This is the button that a therapist hits to cut an exoskeleton's drive power. Heights are from the controller's front face: a latching switch below has a 3.5 mm round plunger whose tip stands at +3.1 mm and travels 3.5 mm down, its body begins at -3.9 mm, the face has a 10 mm hole, and a guard with a dished opening 12 mm wide at the bottom rises round it to +4.5 mm. It has to be found by touch and start to move under a flat hand, must never jam, and goes on after the controller is closed. One per machine, 100 a year.

It must not stick, so I start with the clearances. The cap is 8 mm across in a 10 mm hole, which gives 1 mm of play all round. Its underside rests level with the face and sinks to -3.5 mm, which leaves 0.4 mm above the switch's body.

It needs that much because at rest the cap stands wholly above the hole. A 9.5 mm cap with a sharp lower edge would have only 0.25 mm of play all round; if it sat or leaned further off centre than that, the edge would land on the face and the switch wouldn't be pressed. So the lower edge also has a 1 mm chamfer at 45 degrees, and doesn't catch. The chamfer alone won't do: the switch guides the plunger, so a 9.5 mm cap that sits well off centre would wedge in the hole.

The cap is 5.5 mm tall, so its top stands 1 mm above the guard. A flat hand meets the key first. The rest of the stroke needs flesh or a finger in the dish, and that has to be tried on the first units.

A blind hole of 3.6 mm, 3.1 mm deep, fits over the plunger. It is glued there from outside, and 2.4 mm of solid roof takes the blow. The top edge is rounded to 1.5 mm.

Resin printing gives a smooth skin and a clean small bore. For 100 pieces a year it needs no tool.

The model, in FreeCAD:

```python
"""Stop key. A cap on the switch's plunger; it has 3.9 of room for the switch's 3.5 of stroke.
z is measured from the controller's back; the front face is at z = 26."""

import FreeCAD as App
import Part
from FreeCAD import Vector

BOARD_T = 1.6
REMOTE_SPLIT = 10
REMOTE_HEIGHT = 26
KEY_CAP = 8  # the hole in the controller's front is 10
STOP_PROUD = 5.5
STOP_CAP = 5.5
STOP_SWITCH, PLUNGER_D = (9.8, 9.2, 10.5, 17.5), 3.5  # C&K PVA2 H1: its body, and its height over the plunger


def discs(d, low, high):
    """Round pad between two heights."""
    return Part.makeCylinder(d / 2, high - low, Vector(0, 0, low))


def edges_at(shape, z):
    return [e for e in shape.Edges if abs(e.CenterOfMass.z - z) < 1e-4]


top = REMOTE_HEIGHT + STOP_PROUD
key = discs(KEY_CAP, top - STOP_CAP, top)
key = key.makeFillet(1.5, edges_at(key, top))
key = key.makeChamfer(1, edges_at(key, top - STOP_CAP))  # leads the cap into its hole
key = key.cut(discs(PLUNGER_D + 0.1, top - STOP_CAP, REMOTE_SPLIT + BOARD_T + STOP_SWITCH[3]))

result = key
Part.show(result)
```
